This bracket joins a soldering head to the side wall of its cabinet and gives it two of its hand settings.

Wall side: three M5 screws with 15 mm washers, in an upright row at 30 mm pitch. Take the middle screw and the wall's face as datum. The head bolts to an upright face square to the wall. That face must be settable from 35 to 65 mm ahead of the screws. The cabinet's front edge is 35.5 mm ahead of them, and the head's own plate, which lies on that face, comes within 12 mm of the wall.

Head side: an M5 pivot, 22 mm out from the wall and 9.5 below the datum screw, and an M5 clamp screw 40 mm further out at the same height. The head leans about the pivot by up to 30 degrees each way.

A jam can push the iron up with 45 N, 76.5 mm ahead of the mounting face. The head weighs about 1.3 kg. Settings change with each job and must then stay put. 400 a year.

Two faces at a right angle call for a folded plate. I choose 3 mm aluminium 5052-H32, laser-cut, bent once at 4 mm radius and anodised.

The leg on the wall is 100 mm high and has three level slots, 5.5 wide. The shortest, at the bottom, is 40 long and gives a 5 mm screw 35 mm of travel, from 33 to 68 mm ahead. The others are 50 and 60 long with their rear ends in line, so with the bottom screw out the head can go 10 mm further back. Less than 35.5 mm ahead, though, the head's plate stands beside the wall and strikes it at about 15 degrees of lean. The full 30 degrees need a setting of 36 mm or more, so at 35 mm the lean asked for is missed. Other slots would not cure that: at 30 degrees the plate reaches 44 mm from the pivot toward the wall, and the pivot is only 22 mm out. Either the pivot moves out to 45 mm, with a flange 23 mm longer and head and work shifted as far, or the buyer accepts 36 mm as the shortest setting for the full lean. Until that is settled, the need stands unmet.

The flange reaches 75 mm out. It has a 5.3 mm pivot hole and an arc slot of 40 mm radius, good for 35 degrees each way.

A jam twists the flange with 45 x 76.5 = 3,440 N mm. Where the arc slot cuts it, about 58 of its 100 mm remain: 3 x 3,440 / (58 x 9) is 20 MPa, little for this alloy. Wide washers spread the clamping over the slots.

The model, in OpenSCAD:

```openscad
// Head bracket. Origin on the wall, in the flange's front face, level with the middle slot.

$fn = 96;

CLEAR_5 = 5.5;
PLATE = 3;
BRACKET_BEND = 4;
BRACKET_Z = 186.5;
BRACKET_H = 100;
BRACKET_LEG = 81;
BRACKET_FLANGE = 75;
CLAMP_PITCH = 30;
REACH_SLOT_START = 70.5;
REACH_SLOTS = [40, 50, 60];
CLAMP_ZS = [-CLAMP_PITCH, 0, CLAMP_PITCH];
PIVOT_Y = -22;
PIVOT_Z = 177;
ARC_R = 40;
TILT = 35;

half = BRACKET_H / 2;
corner = PLATE + BRACKET_BEND;
pivot = [PIVOT_Y, PIVOT_Z - BRACKET_Z];
lap = 1;  // the bend's reach into the panels that it joins

// A panel from the bend out to -reach, with its two far corners rounded.
module rounded_outline(reach, radius) {
    hull() {
        for (side = [-1, 1])
            translate([radius - reach, side * (half - radius)])
                circle(radius);
        translate([-corner - 1, -half])
            square([1, BRACKET_H]);
    }
}

// A straight slot along x, from the origin to its overall length.
module slot(length, width) {
    hull()
        for (x = [width / 2, length - width / 2])
            translate([x, 0])
                circle(d = width);
}

// A slot along an arc about the origin, with round ends.
module arc_slot(radius, start, end, width) {
    polygon(concat(
        [for (a = [start : 1 : end]) (radius + width / 2) * [cos(a), sin(a)]],
        [for (a = [end : -1 : start]) (radius - width / 2) * [cos(a), sin(a)]]
    ));
    for (a = [start, end])
        rotate(a)
            translate([radius, 0])
                circle(d = width);
}

// The right-angle fold between the panels, seen from above.
module bend_profile() {
    translate([-corner, -corner]) {
        intersection() {
            difference() {
                circle(corner);
                circle(BRACKET_BEND);
            }
            square(corner);
        }
        translate([-lap, BRACKET_BEND])
            square([lap, PLATE]);
        translate([BRACKET_BEND, -lap])
            square([PLATE, lap]);
    }
}

module leg() {
    rotate([90, 0, 0])
        linear_extrude(PLATE)
            difference() {
                rounded_outline(BRACKET_LEG, 9);
                for (i = [0 : len(CLAMP_ZS) - 1])
                    translate([-REACH_SLOT_START, CLAMP_ZS[i]])
                        slot(REACH_SLOTS[i], CLEAR_5);
            }
}

module flange() {
    translate([-PLATE, 0, 0])
        rotate([90, 0, 90])
            linear_extrude(PLATE)
                difference() {
                    rounded_outline(BRACKET_FLANGE, 6);
                    translate(pivot) {
                        circle(d = 5.3);
                        arc_slot(ARC_R, 180 - TILT, 180 + TILT, CLEAR_5);
                    }
                }
}

union() {
    leg();
    translate([0, 0, -half])
        linear_extrude(BRACKET_H)
            bend_profile();
    flange();
}
```
